- Needed: four a year, for the hip of a powered leg frame. The part hangs the thigh on the hip axis and turns a push rod's pull into flexion.
- Datum: hip axis; y backward, z up.
- It swings in a fork's gap of 18.2 mm, on two hubs pressed into a 30 mm bore. Behind the axis the gap ends at y 54, above z 11 at y 63 and above z 16 at y 71, with corners of 6.5 mm radius.
- Push rod pin: 12 mm shank, pressed in, 75 mm from the axis, 15° forward of upright. The rod runs 20 mm outboard of the lever's face. Rod force up to 4 kN; torque up to 150 N·m.
- Fixed stop pin: 8 mm, 40.5 mm behind the axis. It must stop the leg 1 to 2° past 75° forward and 20° back.
- Thigh post and a bracket clamp it from both sides, on faces 16 mm apart, from z −70 down; the post is 64 mm wide. 8 mm dowels at y ±23 and M6 screws at y ±9.5, both at z −78 and −96.
- One-leg stance twists it by 205 N·m about y.

All interfaces lie in one plane, so I mill it from 6061-T6 plate and finish it at 16 mm, the distance between post and bracket.

The stance twist makes the hubs pry on their bore. The eye is therefore 60 mm across, which leaves 15 mm of metal round the hubs, and it runs straight into shoulders about 85 mm wide instead of a neck.

The rod pulls 28 mm outboard of the lever's middle plane, so its 4 kN also bends the arm sideways, by up to 112 N·m. Where the arm leaves the eye it is about 32 mm wide and 16 thick. That makes about 82 MPa, and the pull across the arm adds about 35, well under the 276 MPa at which 6061-T6 yields.

The edges also serve as stops. The rear edge of the arm, 18 mm in radius at its root and 12 at its tip, meets the pin at about 76.7° of flexion. The edge from eye to shoulder meets it at about 21.9° of extension. At both stops the lever is still at least 0.5 mm clear of the end of the fork's gap. No separate stop is needed.

Four dowels carry the torque into the thigh. They lie 24.7 mm from the middle of their pattern, so 150 N·m puts about 1.5 kN on each. They are tight here, in 7.98 mm holes, and the screws only clamp.

CAD program (CadQuery, mm):

```python
"""Hip lever."""

from math import acos, atan2, cos, degrees, hypot, radians, sin
import cadquery as cq

LEAD = 0.5                                 # lead-in chamfer
DOWEL_FIT = 0.02                           # a dowel is this tight in one piece, and slides into the other
CLEAR = {3: 3.4, 4: 4.5, 5: 5.5, 6: 6.6, 8: 9}


def polar(r, angle, centre=(0, 0)):
    return (centre[0] + r * cos(radians(angle)), centre[1] + r * sin(radians(angle)))


def grid(us, vs):
    return [(u, v) for u in us for v in vs]


TONGUE = 16
HUB_D = 30
PIN_D = 8
TIP_R = 12
LEVER_PIN = dict(shank=12)
SHORT_CRANK = 75
HIP_LEAN = 15
HIP_CRANK = 90 + HIP_LEAN
HIP_PIN = polar(SHORT_CRANK, HIP_CRANK)
LEVER_EYE_R, LEVER_ROOT_R = 30, 18         # the hip lever's eye, which the hubs pry on in the stance on one leg, and the root of its arm
STEM_W = 64
STEM_TOP = -70
STEM_END = -104
STEM_SCREWS, STEM_PINS, STEM_ROWS = (-9.5, 9.5), (-23, 23), (-78, -96, -114, -132)  # only the first two rows are drilled here; post and bracket have all four, so that the thigh can be set 18 or 36 shorter

half = STEM_W / 2
front, back = ((side * (half + 11), STEM_TOP + 6) for side in (-1, 1))

# The eye, with straight flanks tangent to it, and the stem
flank = degrees(atan2(back[1], back[0]) + acos(LEVER_EYE_R / hypot(*back)))
stem = (
    cq.Workplane("YZ")
    .moveTo(-half, STEM_END)
    .lineTo(half, STEM_END)
    .lineTo(half, STEM_TOP)
    .lineTo(*back)
    .lineTo(*polar(LEVER_EYE_R, flank))
    .threePointArc((0, LEVER_EYE_R), polar(LEVER_EYE_R, 180 - flank))
    .lineTo(*front)
    .lineTo(-half, STEM_TOP)
    .close()
    .extrude(TONGUE / 2, both=True)
)

# The arm, which tapers from its root inside the eye to the tip round the hip pin
spread = degrees(acos((LEVER_ROOT_R - TIP_R) / SHORT_CRANK))
arm = (
    cq.Workplane("YZ")
    .moveTo(*polar(LEVER_ROOT_R, HIP_CRANK - spread))
    .lineTo(*polar(TIP_R, HIP_CRANK - spread, HIP_PIN))
    .threePointArc(polar(TIP_R, HIP_CRANK, HIP_PIN), polar(TIP_R, HIP_CRANK + spread, HIP_PIN))
    .lineTo(*polar(LEVER_ROOT_R, HIP_CRANK + spread))
    .close()
    .extrude(TONGUE / 2, both=True)
)

# A cutter's radius in each sharp corner: those of the stem, and those between arm and eye
lever = (
    stem.union(arm)
    .edges("|X")
    .filter(lambda e: e.Center().z < STEM_TOP + 10 or 10 < e.Center().z < 40)
    .fillet(5.5)
)

# Fitting holes, led in from both faces
lever = (
    lever.copyWorkplane(cq.Workplane("YZ", origin=(TONGUE / 2, 0, 0)))
    .pushPoints([(0, 0)])
    .hole(HUB_D)
    .pushPoints([HIP_PIN])
    .hole(LEVER_PIN["shank"])
    .pushPoints(grid(STEM_PINS, STEM_ROWS[:2]))
    .hole(PIN_D - DOWEL_FIT)
    .edges("%CIRCLE")
    .filter(lambda e: e.IsClosed())
    .chamfer(LEAD)
)

# Screw holes
lever = (
    lever.copyWorkplane(cq.Workplane("YZ", origin=(TONGUE / 2, 0, 0)))
    .pushPoints(grid(STEM_SCREWS, STEM_ROWS[:2]))
    .hole(CLEAR[6])
)

result = lever
```
